- A gear motor turns a robot's forearm through a pinion. Its shaft is too slender to carry the tooth force alone; this part steadies the free end.
- Datum: the motor plate's face, z = 0, with the big wheel's axis as origin. The pinion's axis is at x = 26.
- Pinion: 18 mm over the tips from z = 7.5 to 17.5. Its hub below is held by a set screw, reached from +X.
- Shaft end: a 4 mm journal from z = 17 to 20.7.
- Big wheel: 38 mm over the tips, up to z = 19.
- A 56 mm barrel surrounds the wheel. Its window toward the pinion is 21 mm wide and ends at z = 21.
- A 22 mm motor hangs under the plate on the pinion's axis. The plate is 5 thick and can be drilled to suit.
- Cover: stay within 40 mm of the wheel's axis.
- Load at the journal: 124 N at peak.
- 20 a year.

The journal needs a bearing just above the pinion, held from the plate. I mill a small bridge from 6061-T6: a 3 mm deck on two legs, in one piece, so nothing between bush and plate can shift.

The deck starts at z = 17.8, 0.3 mm above the pinion, and ends at 20.8, just inside the window. A 6 mm reamed hole takes a sintered bush 4 × 6 × 3. The deck overlaps the big wheel in height, so it narrows toward it and stops 2.5 mm from the tooth tips. Its sloping sides also clear the barrel.

The legs stand 19 mm apart, 0.5 mm off the pinion on each side, and leave +X open for the set screw's key. At 124 N they bend with about 15 MPa.

Two M3 threads come up into the legs at x = 32.5, y = ±13, where the screw heads clear the motor by 0.8 mm. There are no dowels: the journal itself lines up the bush before the screws are tightened.

The part in build123d (millimetres):

```python
"""Roll pinion bridge. The motor plate's face, z = 0 in the brief, lies at z = 80 here; X and Y are the same."""

import math
from collections import namedtuple
from build123d import *

UP = (0, 0, 1)
DOWN = (0, 0, -1)
EDGE = 0.3  # chamfer at the mouth of a reamed hole
PITCHES = {1.6: 0.35, 2: 0.4, 2.5: 0.45, 3: 0.5, 4: 0.7, 6: 1}
COUNTERBORE = {1.6: 3.2, 2: 4.2, 2.5: 4.8, 3: 6, 4: 8}
SUNK_HEAD = 2.24  # ISO 10642 head, in thread diameters
RUN_OUT = 2.5  # pitches of core hole under a blind thread
BACKLASH = 0.08
Bore = namedtuple("Bore", "place kind d depth through screw sink")  # place: the mouth, Z out of the metal
Gear = namedtuple("Gear", "module teeth low high thinned", defaults=[BACKLASH])
Motor = namedtuple("Motor", "name bought cans boss circle screw screws shaft reach flat grams tip", defaults=[None])  # cans, from the face back, and tip: (diameter, length)


def spots(points, way=UP):
    return [Plane(point, z_dir=way).location for point in points]


def level(points, z, way=UP):
    return spots([(x, y, z) for x, y in points], way)


def pairs(x, y):
    return [(x, -y), (x, y)]


def tapped(places, size, depth, through=False):
    return [Bore(place, "tap", size, depth, through, size, 0) for place in places]


def reamed(places, d, depth, through=True):
    return [Bore(place, "ream", d, depth, through, 0, 0) for place in places]


def revolved(points):
    """The solid that an outline of (radius, z) sweeps about Z."""
    return Solid.revolve(Face(Wire.make_polygon([(r, 0, z) for r, z in points])), 360, Axis.Z)


def bore_cutter(bore):
    r, cone = bore.d / 2, math.tan(math.radians(31))
    if bore.kind == "countersink":
        head = SUNK_HEAD * bore.screw / 2
        mouth = [*([(head, 0), (head, -bore.sink)] if bore.sink > 1 else [(head + bore.sink, 0)]), (r, r - head - bore.sink)]
    elif bore.kind == "counterbore":
        mouth = [(COUNTERBORE[bore.screw] / 2, 0), (COUNTERBORE[bore.screw] / 2, -bore.sink), (r, -bore.sink)]
    elif bore.kind == "ream":
        mouth = [(r + EDGE, 0), (r, -EDGE)]
    else:
        mouth = [(r, 0)]
    if bore.through:
        floor = [(r, -bore.depth), (0, -bore.depth)]
    elif bore.kind == "tap":
        core, end = r - PITCHES[bore.d] / 2, bore.depth + RUN_OUT * PITCHES[bore.d]
        floor = [(r, -bore.depth), (core, -bore.depth), (core, -end), (0, -end - core * cone)]
    else:
        floor = [(r, -bore.depth), (0, -bore.depth - r * cone)]
    return revolved([(0, 0), *mouth, *floor])


def drill(bores):
    """Cuts the holes in the part that is being built."""
    if bores:
        add([bore_cutter(bore).moved(bore.place) for bore in bores], mode=Mode.SUBTRACT)


def slab(sketch, low, high, mode=Mode.ADD):
    """Extrudes a sketch between two heights in the part that is being built."""
    extrude(sketch.moved(Pos(0, 0, low)), high - low, dir=UP, mode=mode)


def block(x, y, z):
    return Solid.make_box(x[1] - x[0], y[1] - y[0], z[1] - z[0], Plane((x[0], y[0], z[0])))


def outline(*corners):
    """A sketch through corners (x, y) or (x, y, radius)."""
    with BuildSketch() as sketch:
        add(Face(Wire.make_polygon([corner[:2] for corner in corners])))
        for x, y, *radius in corners:
            if radius:
                fillet(sketch.vertices().sort_by_distance((x, y, 0))[0], radius[0])
    return sketch.sketch


def mirrored(corners):
    """The whole outline from its half above the X axis."""
    return [*corners, *((x, -y, *radius) for x, y, *radius in corners[::-1] if y)]


def pitch_radius(gear):
    return gear.module * gear.teeth / 2


ROLL_MOTOR = Motor("Roll gear motor", "planetary gear motor 22 mm, 24 V 6 W, 250 to 1, 20 rpm, 0.9 N m, encoder, power-off brake 0.005 N m", ((22, 27), (21.6, 24), (17, 11), (15, 5)), 12, 17, 2, 2, 6, 22, 17, 112, (4, 3.7))
READER = (8, 16, 4)  # reader of a magnetic ring: radial, tangential, high
READER_GAP = 0.8
ROLL_FACE = 80
CLAMP_THICK = 2
ROLL_WHEEL, ROLL_PINION = Gear(1, 36, ROLL_FACE + READER[2] + READER_GAP + CLAMP_THICK, 99), Gear(1, 16, 87.5, 97.5)
ROLL_CENTRES = pitch_radius(ROLL_WHEEL) + pitch_radius(ROLL_PINION)
PINION_BUSH = (6, ROLL_MOTOR.tip[0], 3)  # outside, bore, length
BRIDGE_DECK, BRIDGE_SPAN, BRIDGE_SCREWS = (ROLL_PINION.high + 0.3, ROLL_PINION.high + 0.3 + PINION_BUSH[2]), 9.5, pairs(32.5, 13)
BRIDGE_PLAN = [(21.5, 3, 2), (31, 17.5, 3), (36, 17.5, 3)]
BRIDGE_BORES = tapped(level(BRIDGE_SCREWS, ROLL_FACE, DOWN), 3, 8.5) + reamed(level([(ROLL_CENTRES, 0)], BRIDGE_DECK[0], DOWN), PINION_BUSH[0], PINION_BUSH[2])
holes = BRIDGE_BORES

with BuildPart() as bridge:
    slab(outline(*mirrored(BRIDGE_PLAN)), ROLL_FACE, BRIDGE_DECK[1])
    add(block((0, 45), (-BRIDGE_SPAN, BRIDGE_SPAN), (ROLL_FACE, BRIDGE_DECK[0])), mode=Mode.SUBTRACT)
    drill(holes)

result = bridge.part
```
